Heat from a row of power transistors has to reach an aluminium rail lying above them. This piece fills the space between.

- Datum: the midpoint between two M3 screws on the row. They are 30.5 mm apart along y; x points to the board's outer edge.
- Six transistors, 5 mm along y and 6 mm across, centred at x = -0.55 and y = ±2.9, ±8.7 and ±21.4 mm. Their tops are level within normal soldering.
- The rail covers x = -4.95 to 2.95 and y = ±24 mm. It ends up 0.5 mm above the transistors, pressed down by nuts.
- A rubber grommet, 6 mm across, surrounds each screw and reaches up to the rail.
- Up to 12 W passes through; allow at most 10 K across it.
- The transistors' tops may be live, the rail can be touched.
- 2,000 a year; it should stay on the rail when that is lifted off.

It must conduct heat, insulate, and give way to transistors of slightly different height. Ceramic-filled silicone sheet does all three, and die-cutting suits a flat shape with two notches. Adhesive on one side keeps it on the rail.

I cut it from 0.75 mm sheet for the 0.5 mm gap. The extra 0.25 mm means that the nuts press the rail onto the transistors through the pad before it meets the grommets. With a sheet of exactly 0.5 mm, the grommets could take the load and leave a low transistor untouched.

At 6 W/mK, 12 W through six tops of 30 mm² drops 12 × 0.0005 / (6 × 0.00018) = 5.6 K.

The outline fills the rail, 48 x 7.9 mm. Each grommet needs a 3.2 mm radius, but the rail's edge is only 2.95 mm from the screw line. A closed hole would break through, so the clearances are open notches, 6.4 mm wide, and still miss the transistors on either side.

The model, in OpenSCAD:

```openscad
// Gap pad. Lies on one row of transistors, notched round the grommets; x runs outward from the line of the stack screws.

$fn = 96;

STACK = 30.5;  // the standard square of FPV boards, M3
BOARD_T = 1.6;
GROMMET_D = 6;
GROMMET_H = 6.6;
GROMMET_FOOT = 3.5;
FET_H = 1;
SINK_L = 48;
SINK_RAIL_Y = [10.3, 18.2];
GAP_PAD_SQUEEZE = 0.25;  // the pad is thicker than its gap, so the sink bears on the transistors before it meets the grommets
GAP_PAD_T = GROMMET_H - GROMMET_FOOT - BOARD_T - FET_H + GAP_PAD_SQUEEZE;
GAP_PAD_NOTCH = GROMMET_D / 2 + 0.2;
GAP_PAD_R = 0.5;
RAIL_INSIDE = SINK_RAIL_Y[0] - STACK / 2;  // from the line of the stack screws
RAIL_OUTSIDE = SINK_RAIL_Y[1] - STACK / 2;
eps = 0.01;

module rounded(r) {
    offset(r = r) offset(delta = -r) children();
}

// Open towards +x: its rounded far end lies beyond the pad.
module notch() {
    rounded(GROMMET_D / 2)
        translate([-GAP_PAD_NOTCH, -GAP_PAD_NOTCH])
            square([GAP_PAD_NOTCH + RAIL_OUTSIDE + GROMMET_D / 2 + eps, 2 * GAP_PAD_NOTCH]);
}

module outline() {
    rounded(GAP_PAD_R)
        difference() {
            translate([RAIL_INSIDE, -SINK_L / 2])
                square([RAIL_OUTSIDE - RAIL_INSIDE, SINK_L]);
            for (side = [-1, 1])
                translate([0, side * STACK / 2])
                    notch();
        }
}

linear_extrude(GAP_PAD_T)
    outline();
```
